Design the lug that joins a delivery bicycle's top tube to its head tube and holds the upper bolt of the front carrier. Take the head tube's lower end as datum, with z up the tube and x forward. The head tube is 33 mm in diameter and ends at z = 392, where a bearing race sits on its end face. The 28.6 mm top tube meets its axis at z = 365 and runs backward, 8.5 degrees below square. The carrier's two flat eyes sit either side of the lug, their inner faces 48 mm apart, on an M8 bolt across the bicycle at x = −31, z = 333. The joint sees 70 Nm from the top tube, and the carrier pulls the bolt forward with up to 870 N over kerbs. We need 2,000 a year, for brazing and outdoor use.

A sleeve, an angled socket and a bolt boss in one piece suit an investment casting in steel. The socket and bolt hole are cast solid and machined. The sleeve's bore is cored at 32 mm and then bored to size, because a cast bore strays by about ±0.25 mm and the head tube has only 0.15 mm of clearance for the braze.

- **Sleeve:** 37.2 mm outside and 33.15 mm inside, from z = 321 to 391. It stops 1 mm short of the tube's end, so the race seats on the tube and not on the lug.
- **Socket:** 32.8 mm outside, 28.7 mm inside, reaching 40 mm from the head tube's axis. That laps the top tube by about 23 mm. Its section modulus of 1,434 mm³ gives 49 MPa at 70 Nm. A 2 mm fillet eases the corner with the sleeve.
- **Boss:** 18 mm in diameter and 48 mm wide, with an 8.5 mm hole. It lies behind the head tube, so the carrier's forward pull presses it toward the sleeve. A web 24 mm wide and 8 mm high joins the two.

The part in CadQuery (millimetres):

```python
"""Upper head lug."""

import math
import cadquery as cq


def sin(angle):
    return math.sin(math.radians(angle))


def cos(angle):
    return math.cos(math.radians(angle))


def way(angle):
    """A direction in the plane of the frame: 0 is forward, 90 is up."""
    return cq.Vector(cos(angle), 0, sin(angle))


TUBE_D = 28.6
GAP = 0.1
SOCKET_D = 32.8
SOCKET_L = 40
SLEEVE_GAP = 0.15
PIVOT_HOLE = 8.5
TOP_ANGLE = 36.5
RAKE = 28
HEAD_D = 33
HEAD_L = 392
TOP_Z = 365
SLEEVE_D = 37.2
UPPER_BOSS = (-31, 0, 333)
BOSS_D = 18
BOSS_HALF = 24

UPPER_SOCKET = 180 + TOP_ANGLE - RAKE
start = UPPER_BOSS[2] - 12
end = HEAD_L - 1

joint = cq.Vector(0, 0, TOP_Z)
head_plane = cq.Plane(origin=(0, 0, start))
socket_plane = cq.Plane(origin=joint, normal=way(UPPER_SOCKET))

sleeve = cq.Workplane(head_plane).circle(SLEEVE_D / 2).extrude(end - start)
socket = cq.Workplane(socket_plane).circle(SOCKET_D / 2).extrude(SOCKET_L)
part = sleeve.union(socket).edges("%BSPLINE").fillet(2)

boss = cq.Workplane("XZ", origin=UPPER_BOSS).circle(BOSS_D / 2).extrude(BOSS_HALF, both=True)
web = cq.Workplane("XY", origin=(UPPER_BOSS[0] / 2, 0, UPPER_BOSS[2])).box(-UPPER_BOSS[0], 24, 8)
cross_hole = cq.Workplane("XZ", origin=UPPER_BOSS).circle(PIVOT_HOLE / 2).extrude(60, both=True)
part = part.union(boss).union(web).cut(cross_hole)

head_bore = cq.Workplane(head_plane).circle((HEAD_D + SLEEVE_GAP) / 2).extrude(end - start)
tube_bore = cq.Workplane(socket_plane).circle((TUBE_D + GAP) / 2).extrude(SOCKET_L)
result = part.cut(head_bore).cut(tube_bore)
```
